One pin design serves two places in a chest freezer's lid hinge: the pivot, and the point where the balancing spring pulls.

Measures from the hinge's centre plane:

- The lid's hinge wing has two cheeks 2 mm thick, outer faces at ±22.1 mm, with 8.2 mm holes.
- As pivot, the pin also passes the fixed base's cheeks, 2 mm thick, outer faces at ±19.5 mm.
- As spring pin, it carries a rod's flat eye at its middle, pulled with up to 892 N.
- At the lid's stop the spring pin lands on the base's cheeks with 1.8 kN in all.
- The hinge cover leaves 26 mm to each side.
- It goes in from one side during assembly and must not work out over 44,000 lid cycles.
- Garages are damp.
- Four per freezer make 400,000 a year.

The spring's pull at mid-span governs. Half of 892 N acts at 21.1 mm, so the bending moment is 9.4 Nm. On an 8 mm shank that gives 187 MPa. Bolt steel 23MnB4 hardened to 35 HRC carries this with a wide margin and resists wear in the holes. The stop's load acts close to the wing's cheeks and bends the pin less.

At 400,000 a year the pin is cold headed, which makes the head without cutting away bar. The head is 12.5 mm across and 2.5 mm thick. At the other end a groove 7 mm in diameter takes a standard DIN 6799 clip, so the pin goes in from one side.

From head to groove it measures 44.4 mm, 0.2 mm more than the wing, so the cheeks are not clamped. The overall length of 50 mm fits inside the cover. The end has a 0.6 mm chamfer to find the holes, and 8 µm of zinc protects it from damp.

The model, in FreeCAD:

```python
"""Hinge pin."""

import FreeCAD as App
import Part
from FreeCAD import Vector

WING_W = 44.2
PIN_D = 8
PIN = dict(d=PIN_D, span=WING_W, head=12.5, groove=7, clip=0.9)


def pin_profile(d, span, head, groove, clip):
    """Along z, about the middle of what it spans, grooved for a DIN 6799 clip."""
    r, z = d / 2, span / 2 + 0.1
    end = z + clip + 2.2
    return [(0, -z - 2.5), (head / 2 - 0.5, -z - 2.5), (head / 2, -z - 2), (head / 2, -z), (r, -z),
            (r, z), (groove / 2, z), (groove / 2, z + clip + 0.05), (r, z + clip + 0.05), (r, end - 0.6), (r - 0.6, end), (0, end)]


profile = pin_profile(**PIN)
arc = 360

points = [Vector(x, 0, z) for x, z in profile]
face = Part.Face(Part.makePolygon(points + points[:1]))
result = face.revolve(Vector(0, 0, 0), Vector(0, 0, 1), arc)
Part.show(result)
```
